RF must stop before the access lid of our matching box has moved 5 mm. A lever switch inside the case sees to that, and this part, fixed to the lid's inner face, keeps the lever pressed while the lid is on.

Measure depth inwards from that face, y from the case's front and z from its underside. The lid's M4 screws come through at y = 76 and 122, z = 76 and 136. When pressed, the lever lies at 25 mm depth. It spans z = 153 to 156.6 and should be struck at y = 59 to 62. The switch has 0.8 mm between click and stop, and can itself be set over 3 mm.

A shelf's flange lies against the lid and hangs down to z = 155. Between y = 52 and 68 it is notched up to z = 163. The lid comes straight off but may be held askew, and nothing may catch. Only the lever's light spring loads the part. Yearly need: 300.

The lever needs a firm edge 25 mm inside the lid, so the part is an angle: a base on the lid and a leg 25 mm deep at y = 59 to 61. The switch's own setting takes up the tolerance of the bend, since the switch has only 0.8 mm between click and stop.

Base and leg end at z = 154, just under the shelf's flange. There the leg would overlap the lever by only 1 mm. A small flag at its tip therefore rises 4 mm more, to z = 158, and covers the lever's full width. It passes through the notch with 5 mm above it. Behind the flag the edge slopes down over 12 mm, so that a lid drawn off askew slides past the shelf instead of hooking on it.

The part is laser-cut and bent from 2 mm aluminium 5052-H32 and conversion-coated. Four 5.4 mm holes take clinched M4 nuts for the lid's screws.

The part in OpenSCAD (millimetres):

```openscad
// Lid striker. Here x is the case's y less 59, y is the case's z less 110.5,
// and z = 0 is the lid's inner face, with depth into the case along -z.

$fn = 96;

T = 2;
NUT_HOLE = 5.4;
STRIKER_Y = [59, 132];
STRIKER_Z = [67, 154];
STRIKER_REACH = 25;
STRIKER_FLAG = 4;
SCREWS = [99, 106];  // middle of the screw pattern, in the frame of STRIKER_Y and STRIKER_Z
SCREW_PITCH = [46, 60];

LENGTH = STRIKER_Y[1] - STRIKER_Y[0];
WIDTH = STRIKER_Z[1] - STRIKER_Z[0];
eps = 0.1;

function arc(c, r, from, to, n = $fn / 4) =
    [for (i = [0 : n]) let (a = from + (to - from) * i / n) c + r * [cos(a), sin(a)]];

// Sheet bent at an inside radius of one thickness.
module folded() {
    bend = [2 * T, -2 * T];
    rotate([90, 0, 0])
        linear_extrude(WIDTH, center = true)
            polygon(concat(
                [[0, -STRIKER_REACH]],
                arc(bend, 2 * T, 180, 90),
                [[LENGTH, 0], [LENGTH, -T]],
                arc(bend, T, 90, 180),
                [[T, -STRIKER_REACH]]
            ));
}

// the flag's ramp can't hook on the shelf
module flag() {
    translate([0, WIDTH / 2, -STRIKER_REACH])
        rotate([90, 0, 90])
            linear_extrude(T)
                polygon([
                    [-eps, 0],
                    [STRIKER_FLAG, 0],
                    [STRIKER_FLAG, STRIKER_FLAG],
                    [0, 4 * STRIKER_FLAG],
                    [-eps, 4 * STRIKER_FLAG]
                ]);
}

module nut_holes() {
    middle = SCREWS - [STRIKER_Y[0], (STRIKER_Z[0] + STRIKER_Z[1]) / 2];
    for (x = [-1, 1], y = [-1, 1])
        translate([middle[0] + x * SCREW_PITCH[0] / 2, middle[1] + y * SCREW_PITCH[1] / 2, -T - eps])
            cylinder(d = NUT_HOLE, h = T + 2 * eps);
}

difference() {
    union() {
        folded();
        flag();
    }
    nut_holes();
}
```
